- 300 a year, for the shoulder of an industrial robot.
- Holds a cable clip where a 30 mm sleeved harness leaves the turret for the swinging arm.
- Datum: the turret's upright pad face (y = 0, outward positive) and the level of the clip's seat (z = 0).
- Pad: two M6 threads at x = ±12, z = 50 mm.
- Clip: hangs under the seat with the sleeve's centre at y = 49.5 mm and 17.5 mm below it. One M6 screw from below holds it at y = 22.5 mm.
- Load: 100 N in any direction at the sleeve, if the harness snags.
- Room: the arm sweeps past above. Stay within 65 mm over the seat and 55 mm of width.
- Workshop dust and splash.

An upright pad and a level seat call for an angle, which one bend in laser-cut sheet gives. A milled block would waste metal for the same two faces.

The clip's screw sets the thickness. A nut above would be a loose part to hold with a second tool, so the seat itself is threaded, and 5 mm gives M6 five turns. Strength follows easily. The worst pull is outward and up: 100 N then has a lever of √(67.5² + 49.5²) = 83.7 mm to the two screws, where the holes leave a section 30.8 by 5 mm with its two back edges rounded, so 8,370 / 124 = 68 MPa.

Both legs are 62 mm long. The level one reaches past the sleeve's centre, and the upright one carries two 6.6 mm holes at 50 mm height, clear of the bend. The inside radius is 6 mm, a little over the thickness, so that mild steel bends without cracking. Paint keeps off rust.

The laser leaves sharp edges, and the sleeve passes only 2.5 mm under one side of the seat and about 1.5 mm under the other. It turns upward there, so a snag drags it over them. Both lower edges are therefore rounded to 2 mm. This is done on the flat blank, along the whole length of its outer face, so the round runs on through the bend and up the back.

The part in CadQuery (millimetres):

```python
"""Harness bracket."""

import cadquery as cq

CLEAR = {3: 3.4, 4: 4.5, 5: 5.5, 6: 6.6, 8: 9, 10: 11, 16: 18}
BRACKET_AT, BRACKET_W, BRACKET_L, BRACKET_T, BRACKET_BEND, BRACKET_HOLES = (-55, 143, 222.5), 44, 62, 5, 6, (24, 50)  # holds the harness on the far side
ARM_Y = (100, 163)
ARM_RIB_H = 12
SLEEVE_D, CLIP_RISE = 30, 17.5  # sleeved harness along the upper arm, and its centre over a clip's seat
LOOP_Y = ARM_Y[1] + ARM_RIB_H + CLIP_RISE  # its two free loops pass outside the arm's ribs and lids

BRACKET_SCREWS = [(i * BRACKET_HOLES[0] / 2, BRACKET_HOLES[1]) for i in (-1, 1)]
CLIP_HOLE = SLEEVE_D / 2 + 12
BRACKET_CLIP = LOOP_Y - BRACKET_AT[1]

bracket = (
    cq.Workplane("YZ")
    .moveTo(BRACKET_BEND + BRACKET_T, 0)
    .lineTo(BRACKET_L, 0)
    .lineTo(BRACKET_L, BRACKET_T)
    .lineTo(BRACKET_T + BRACKET_BEND, BRACKET_T)
    .tangentArcPoint((BRACKET_T, BRACKET_T + BRACKET_BEND), relative=False)
    .lineTo(BRACKET_T, BRACKET_L)
    .lineTo(0, BRACKET_L)
    .lineTo(0, BRACKET_BEND + BRACKET_T)
    .tangentArcPoint((BRACKET_BEND + BRACKET_T, 0), relative=False)
    .close()
    .extrude(BRACKET_W / 2, both=True)
)
bracket = bracket.faces("<Z").edges("|Y").fillet(2)  # a snag drags the sleeve over these; the round runs on through the bend and up the back

screws = cq.Workplane("XZ").pushPoints(BRACKET_SCREWS).circle(CLEAR[6] / 2).extrude(-BRACKET_T)
clip = cq.Workplane("XY").center(0, BRACKET_CLIP - CLIP_HOLE).circle(6 / 2).extrude(BRACKET_T)

result = bracket.cut(screws).cut(clip)
```
